- Hangs beside a deck stiffener and holds a welding torch near the deck, through a foot that slides out of it.
- Datum: its top end, z = 0, downward negative.
- Above, a block 24 high lies against one side with a tenon 7.95 wide and 1.8 high. Two M5 screws at z = -6 and -18 pull it against a plug inside.
- Below, the foot has a square shank of 11.7, 145 long. Pushed in, the foot's shoulder meets the lower end at z = -241. Two M5 clamp screws sit in the shank, 8 and 28 below its top, and face the side next to the tenon's.
- The foot draws out by 100, can be clamped anywhere, and must not fall out.
- A knock of 20 N sideways at the torch, 373 down when drawn out.
- Spatter; 300 a year.

A foot that slides inside wants a hollow bar, and standard square tube of 16 x 2 in 6063-T6 has a 12 mm bore, 0.3 over the shank. Sawn to 241, it needs only two cuts in its walls.

At the top one wall is notched 8 wide, for the tenon, full width down to z = -24. That is also the weakest place: 20 N x 349 mm = 7 N m there gives about 23 MPa, so a thicker wall isn't needed.

In the next wall a 5.5 slot runs from z = -100 to -226.5. The foot's clamp screws slide in it and pull the shank against this wall at any height. The lower screw meets the slot's end after 100 of travel, with 45 of shank still inside, so the foot can't drop on the deck. Below the slot 14.5 mm of closed tube remains, which keeps the mouth from spreading.

CAD program (CadQuery, mm):

```python
"""Drop bar. A square tube, notched for the block's tenon; the foot's clamp screws run in its slot, which keeps the foot from coming out."""

import cadquery as cq

CLEARANCE = {3: 3.4, 4: 4.5, 5: 5.5, 6: 6.6, 8: 9.0}
POST_LIFT = 100
DROP_BAR = 16
DROP_L = 273
DROP_WALL = 2
DROP_HEAD = 32
DROP_SHANK = 145
DROP_TUBE_L = DROP_L - DROP_HEAD
DROP_BORE = DROP_BAR - 2 * DROP_WALL
DROP_CLAMPS = [DROP_SHANK - DROP_TUBE_L - z for z in (8, 28)]
TENON_W = 8
DROP_BLOCK_H = 24


def slot(plane, x, y, top, bottom, width, depth):
    """An upright slot cutter; top and bottom are the centres of its round ends."""
    return (
        cq.Workplane(plane, origin=(x, y, (top + bottom) / 2))
        .slot2D(top - bottom + width, width, 90)
        .extrude(depth)
    )


half, (upper, lower) = DROP_BAR / 2, DROP_CLAMPS
bar = (
    cq.Workplane("XY")
    .rect(DROP_BAR, DROP_BAR)
    .rect(DROP_BORE, DROP_BORE)
    .extrude(-DROP_TUBE_L)
    .cut(slot("YZ", half, 0, TENON_W, -DROP_BLOCK_H, TENON_W, -DROP_WALL))
    .cut(slot("XZ", 0, half, upper + 1, lower - POST_LIFT + (CLEARANCE[5] - 5) / 2, CLEARANCE[5], DROP_WALL))
)

result = bar
```
